This gear turns a toy quadcopter's rotor shaft and also passes the rotor's lift into a bearing. Datum: shaft axis, z up from the ground.

- Driven 6:1 by an 11-tooth nylon pinion: module 0.3, 20°, shift +0.3, 11.55 mm away, spanning z 24.8 to 28.2.
- The steel shaft has a 3.2 mm head whose upper face is at z 21.5, then a 2.1 mm knurl up to z 27.5.
- A nylon washer, 5 mm across, bears on the gear from above at z 28.1.
- A foot stands round its outer half, with 10.7 mm inside radius.
- 6 mN m and 0.5 N upward at 5,600 rpm.
- It runs open to dust, with no oil.
- Light weight matters; 200,000 a year.

Six times 11 gives 66 teeth. With a −0.3 shift to suit the pinion, the gear measures 20.2 mm across and clears the foot by about 0.6 mm. Acetal slides well against nylon without oil, and injection moulding makes the teeth directly.

The tooth force is 6 / 9.9 = 0.6 N, so a 2.4 mm face is ample. Behind the teeth a thin rim stands on a 1 mm web with six 3.6 mm holes, which saves weight.

The hub does the other job. It runs from the shaft's head at z 21.5 to the washer at z 28.1, so lift goes straight through it and the press fit need not hold it. Its 2.06 mm bore grips the knurl by 0.04 mm over nearly 6 mm, which carries the torque and keeps the gear square. On the web's upper face the roots at hub and rim are rounded by 0.25 mm. The hub's root under the web, at z 25.2, is drawn sharp, and must get the same 0.25 mm round before the mould is cut.

The part in build123d (millimetres):

```python
"""Main gear."""

import math
from build123d import *

ON_BASE = (Align.CENTER, Align.CENTER, Align.MIN)
PRESS = 0.04
LEAD_IN, ROOT_R = 0.3, 0.25
CORNER_R = 0.5  # for points that turned() is told to round; this gear has none
MODULE = 0.3
GEAR_TEETH = 66
SHIFT = 0.3
PRESSURE_ANGLE = 20
DEDENDUM = 1.35
GEAR_BACKLASH = 0.05
GEAR_Z, GEAR_FACE, GEAR_WEB, GEAR_RIM_R = 25.2, 2.4, 1, 8.5
GEAR_HUB_D, GEAR_HUB_Z, GEAR_HUB_TOP = 4.4, 21.5, 28.1
GEAR_HOLES, GEAR_HOLE_D, GEAR_HOLE_R = 6, 3.6, 5.4
KNURL_D = 2.1


def level(z):
    return Plane.XY.offset(z)


def polar(r, angle, z=0):
    return Vector(r * math.cos(math.radians(angle)), r * math.sin(math.radians(angle)), z)


def turned(*profile, rounded=()):
    """A solid of revolution about z from (radius, z) points; those in rounded get the moulded corner radius."""
    with BuildPart() as part:
        with BuildSketch(Plane.XZ) as section:
            Polygon(*profile, align=None)
            for point in rounded:
                fillet(corner_near(section, *point), CORNER_R)
        revolve(axis=Axis.Z)
    return part.part


def corner_near(sketch, x, y):
    return sketch.vertices().sort_by_distance((x, y, 0))[0]


def gear_outline(teeth, shift, backlash):
    """Involute spur teeth, the first on +x, thinned by their share of the backlash."""
    pressure = math.radians(PRESSURE_ANGLE)
    pitch_r = MODULE * teeth / 2
    base_r, root_r, tip_r = pitch_r * math.cos(pressure), pitch_r - MODULE * (DEDENDUM - shift), pitch_r + MODULE * (1 + shift)
    thick = MODULE * (math.pi / 2 + 2 * shift * math.tan(pressure)) - backlash

    def flank(r, angle, side):
        roll = math.acos(min(base_r / r, 1))
        half = thick / (2 * pitch_r) + (math.tan(pressure) - pressure) - (math.tan(roll) - roll)
        return polar(r, angle + side * math.degrees(half))

    start_r, step = max(base_r, root_r), 360 / teeth
    with BuildSketch() as outline:
        with BuildLine():
            for angle in (k * step for k in range(teeth)):
                for side in (-1, 1):
                    ThreePointArc(*[flank(r, angle, side) for r in (start_r, (start_r + tip_r) / 2, tip_r)])
                    if start_r > root_r:
                        Line(flank(root_r, angle, side), flank(start_r, angle, side))
                Line(flank(tip_r, angle, -1), flank(tip_r, angle, 1))
                Line(flank(root_r, angle, 1), flank(root_r, angle + step, -1))
        make_face()
    return outline.sketch


teeth, bore = gear_outline(GEAR_TEETH, -SHIFT, GEAR_BACKLASH), (KNURL_D - PRESS) / 2
hub = turned((0, GEAR_HUB_Z), (GEAR_HUB_D / 2 - 0.1, GEAR_HUB_Z), (GEAR_HUB_D / 2, GEAR_Z), (GEAR_HUB_D / 2, GEAR_HUB_TOP), (0, GEAR_HUB_TOP))
way = turned((0, GEAR_HUB_Z), (bore + LEAD_IN, GEAR_HUB_Z), (bore, GEAR_HUB_Z + LEAD_IN), (bore, GEAR_HUB_TOP), (0, GEAR_HUB_TOP))
with BuildPart() as gear:
    with BuildSketch(level(GEAR_Z)):
        add(teeth)
    extrude(amount=GEAR_FACE)
    with Locations((0, 0, GEAR_Z + GEAR_WEB)):
        Cylinder(GEAR_RIM_R, GEAR_FACE, align=ON_BASE, mode=Mode.SUBTRACT)
    with PolarLocations(GEAR_HOLE_R, GEAR_HOLES):
        Hole(GEAR_HOLE_D / 2)
    add(hub)
    add(way, mode=Mode.SUBTRACT)
    roots = gear.edges().filter_by(GeomType.CIRCLE).filter_by_position(Axis.Z, GEAR_Z + GEAR_WEB - 0.01, GEAR_Z + GEAR_WEB + 0.01)
    fillet([e for e in roots if e.is_closed and e.radius > GEAR_HOLE_D / 2 + 0.1], ROOT_R)

result = gear.part
```
